- One of the two bars of a robot's upper arm: the one that the shoulder servo turns.
- Distances run along the bar from the shoulder axis towards the elbow.
- At 0: a two-armed servo horn with a 7 mm hub and 2.2 mm tapping screws at +13 and -13 mm.
- At 80 mm: the elbow's M3 screw, which has a nylon locking patch, fixed in this bar; other pieces swing on it.
- A 3 mm web stands against one face, on the centreline. Its tabs, 5 mm long, enter at 27 and 68.5 mm, and an M3 screw at 36.5 mm pulls it tight.
- The servo stalls at 0.18 N m.
- The bar swings from 15° behind upright to 75° ahead. The turret floor lies 20 mm below the shoulder and a wall 8.5 mm ahead of it. The wall's top is notched for this bar, to 11.7 mm below the shoulder, and the bar leans ahead over it.
- Used indoors. Yearly need: 1,000.

Using both horn screws halves the force on each: 0.18 / 0.026 = 7 N. That needs a tail behind the shoulder. It ends 17 mm from the axis, short of the floor at 20 mm, and narrows to 8 mm so that it passes the front wall when the bar leans back.

The bar is laser-cut from 3 mm acrylic and 11.5 mm wide. The hub's 7.1 mm bore leaves 2.2 mm on each side. Even if the whole stall torque passed there, the stress would be 180 / 50.6 = 3.6 MPa, which is low for acrylic.

The web's slots are 5.3 x 3.3 mm and lie on the centreline, where bending stress is least. The web's screw passes through a 3.3 mm hole. The elbow hole is tapped M3 and grips the screw's locking patch, so the screw stays still in the bar and the moving pieces turn on it.

CAD program (CadQuery, mm):

```python
"""Driven bar."""

import math
import cadquery as cq

T = 3  # black extruded acrylic
PLAY = 0.3  # of a tab in its slot
SLOT = T + PLAY
FREE = 3.3  # an M3 screw passes
TAPPED = 3
HORN_HUB = 7
HORN_SCREW_AT = 13
HORN_FREE = 2.4
HORN_BORE = HORN_HUB + 0.1  # drilled
ARM = 80  # shoulder axis to elbow screw
ROD_R = 4
BAR_R = 5.75
BAR_TAIL = 13
TAB_L = 5
DRIVEN_BAR_TABS, DRIVEN_BAR_SCREW = (27, 68.5), 36.5


def polar(length, angle, start=(0, 0)):
    return (start[0] + length * math.cos(math.radians(angle)), start[1] + length * math.sin(math.radians(angle)))


# direction in which the tail's tangents touch its round ends
turn = math.degrees(math.acos((ROD_R - BAR_R) / BAR_TAIL))
tail = (-BAR_TAIL, 0)

bar = (
    cq.Workplane("XY")
    .moveTo(*polar(ROD_R, turn, tail))
    .threePointArc((-BAR_TAIL - ROD_R, 0), polar(ROD_R, -turn, tail))
    .lineTo(*polar(BAR_R, -turn))
    .threePointArc(polar(BAR_R, -(turn + 90) / 2), (0, -BAR_R))
    .lineTo(ARM, -BAR_R)
    .threePointArc((ARM + BAR_R, 0), (ARM, BAR_R))
    .lineTo(0, BAR_R)
    .threePointArc(polar(BAR_R, (turn + 90) / 2), polar(BAR_R, turn))
    .close()
    .extrude(T)
)

bar = (
    bar.faces(">Z")
    .workplane(origin=(0, 0, 0))
    .pushPoints([(0, 0)])
    .hole(HORN_BORE)
    .pushPoints([(-HORN_SCREW_AT, 0), (HORN_SCREW_AT, 0)])
    .hole(HORN_FREE)
    .pushPoints([(x, 0) for x in DRIVEN_BAR_TABS])
    .rect(TAB_L + PLAY, SLOT)
    .cutThruAll()
    .pushPoints([(DRIVEN_BAR_SCREW, 0)])
    .hole(FREE)
    .pushPoints([(ARM, 0)])
    .hole(TAPPED)
)

result = bar
```
